A small drone's camera looks out of a plastic hood, 25 degrees upward, and needs something to hold it there. The datum is the midpoint between two screw bosses, on their flat lower faces.

- Bosses: 3.2 mm across, 4 mm either side of centre, with pilots for 1.4 mm thread-forming screws driven from below.
- The camera's board is 11.6 x 14 mm. The centre of its back lies 9.3 mm behind and 8.1 mm above the datum.
- On that back is a metal shield, 8.6 mm square and 1.6 mm deep. A lead leaves its rear.
- Two ribs in the hood already stop the top of the board from moving forward.
- A post with cross ribs 4.6 mm wide hangs down 1 mm behind the datum.
- Camera and lens weigh 1.5 g. Allow 7 N in a crash.
- Camera and retainer go in and out together from below. On the way out they first come back 4.8 mm along the lens's axis, so that the lens can drop past the post and bosses. 100,000 a year.

The shield is the one firm square feature behind the camera, so I grip that. A 1.5 mm plate, tilted to match the board, has an 8.5 mm window that presses over the shield with 0.1 mm of squeeze. The lead leaves freely behind it, and camera and retainer travel as one unit.

Polypropylene suits this: it gives under the squeeze and bends in a crash. It is injection moulded, drawn along the screws.

A 1.8 mm foot runs forward to the bosses and forks round the hanging post, with a slot 4.8 mm wide. Two 1.6 mm holes clear the screws.

The window leaves only 1.35 mm of plate on each side, and a backward blow bends these strips. A keel stands behind each one and runs down under the foot, deepest at the corner. Its draft thins it from 1.1 mm at the top to 0.7 mm at its lower edge. The bending still grows from the corner to the screws, where the keels have run out: 7 N along the lens's axis, 11.6 mm away, makes 81 N mm. On two prongs 3.2 mm wide and 1.8 mm thick that is about 23 MPa, against a yield of some 30 MPa for polypropylene. Across the middle of the screw holes only 1.6 mm of each prong is left, and the arm is 12.1 mm: 85 N mm makes about 49 MPa. The screw heads may take some of that, but I can't count on it, so as drawn the prongs miss the 7 N. They are the weak spot, and must be thickened downward to 2.6 mm, with screws 1 mm longer. That brings the stress at the holes down to about 24 MPa. The hood's ribs take forward loads at the top. The 7 N crash load still needs a drop test.

The part in build123d (millimetres):

```python
"""Camera retainer. A plate that grips the camera's shield, on a forked foot that straddles the hanging post and is screwed to the two bosses.

x forward, y to the left, z up. The brief's datum, midway between the bosses on their lower faces, lies at (15.6, 0, 19.3)."""

import math
from build123d import *

POST_X = 14.6
DRAFT = 0.75
SHELF_X = 12.9
SHELF_Z = 19.3
CLAMP_X = 15.6
CLAMP_Y = 4
CLAMP_D = 3.2
CLAMPS = [(CLAMP_X, CLAMP_Y), (CLAMP_X, -CLAMP_Y)]
POST_D = 2.8
POST_RIB = 4.6
SLIP = 0.2  # between moulded pieces that slide together
LENS_AT, CAMERA_TILT = (15, 0, 31.5), 25
HOLDER_W = 8.6
SENSOR_BACK = 9.6
CAN_GRIP = 0.1
PLATE_T, PLATE_UP, FOOT_T, KEEL_Y, KEEL_T, KEEL_H = 1.5, 5.5, 1.8, 5, 1.1, 1.2  # the retainer, and the two keels that brace it
PLATE_W = 2 * CLAMP_Y + CLAMP_D
BOSS_HOLE = 1.6


def tan(angle):
    return math.tan(math.radians(angle))


def level(z):
    return Plane.XY.offset(z)


CAMERA = Plane(LENS_AT, (0, 1, 0), (math.cos(math.radians(CAMERA_TILT)), 0, math.sin(math.radians(CAMERA_TILT))))  # x across, y up, z ahead


def on_plate(up, depth):
    """A point of the retainer's plate in x and z: so far above the camera's axis, so deep behind its board."""
    point = CAMERA.from_local_coords((0, up, -SENSOR_BACK - depth))
    return point.X, point.Z


def plate_x(z, depth):
    x0, z0 = on_plate(0, depth)
    return x0 + (z0 - z) * tan(CAMERA_TILT)


sole, tip = SHELF_Z - FOOT_T, on_plate(PLATE_UP - 1, PLATE_T - 0.1)
with BuildPart() as keels:
    with BuildSketch(level(tip[1])):
        with Locations(*[(CLAMP_X / 2, y) for y in (KEEL_Y, -KEEL_Y)]):
            Rectangle(CLAMP_X, KEEL_T)
    extrude(amount=sole - KEEL_H - tip[1], taper=DRAFT)
    with BuildSketch(Plane.XZ):
        Polygon(tip, (plate_x(sole, PLATE_T) - 1.6, sole - KEEL_H), (SHELF_X - 1, sole - KEEL_H), (CLAMP_X - CLAMP_D / 2, sole + 0.1),
                (plate_x(sole + 0.1, PLATE_T - 0.1), sole + 0.1), align=None)
    extrude(amount=PLATE_W, both=True, mode=Mode.INTERSECT)
with BuildPart() as retainer:
    with BuildSketch(Plane.XZ):
        Polygon(on_plate(PLATE_UP, 0), on_plate(PLATE_UP, PLATE_T), (plate_x(sole, PLATE_T), sole), (CLAMP_X, sole), (CLAMP_X, SHELF_Z), (plate_x(SHELF_Z, 0), SHELF_Z), align=None)
    extrude(amount=PLATE_W / 2, both=True)
    with BuildSketch(CAMERA.offset(-SENSOR_BACK)):
        RectangleRounded(HOLDER_W - CAN_GRIP, HOLDER_W - CAN_GRIP, 0.8)
    extrude(amount=-PLATE_T, mode=Mode.SUBTRACT)
    add(keels.part)
    with BuildSketch(level(sole)):
        with Locations(*CLAMPS):
            Circle(CLAMP_D / 2)
    extrude(amount=FOOT_T)
    with BuildSketch(level(sole)):
        with Locations((POST_X - (POST_D + SLIP) / 2 - 0.15, 0)):
            RectangleRounded(2 * POST_RIB, POST_RIB + SLIP, 0.6, align=(Align.MIN, Align.CENTER))
        with Locations(*CLAMPS):
            Circle(BOSS_HOLE / 2)
    extrude(amount=FOOT_T, mode=Mode.SUBTRACT)

result = retainer.part
```
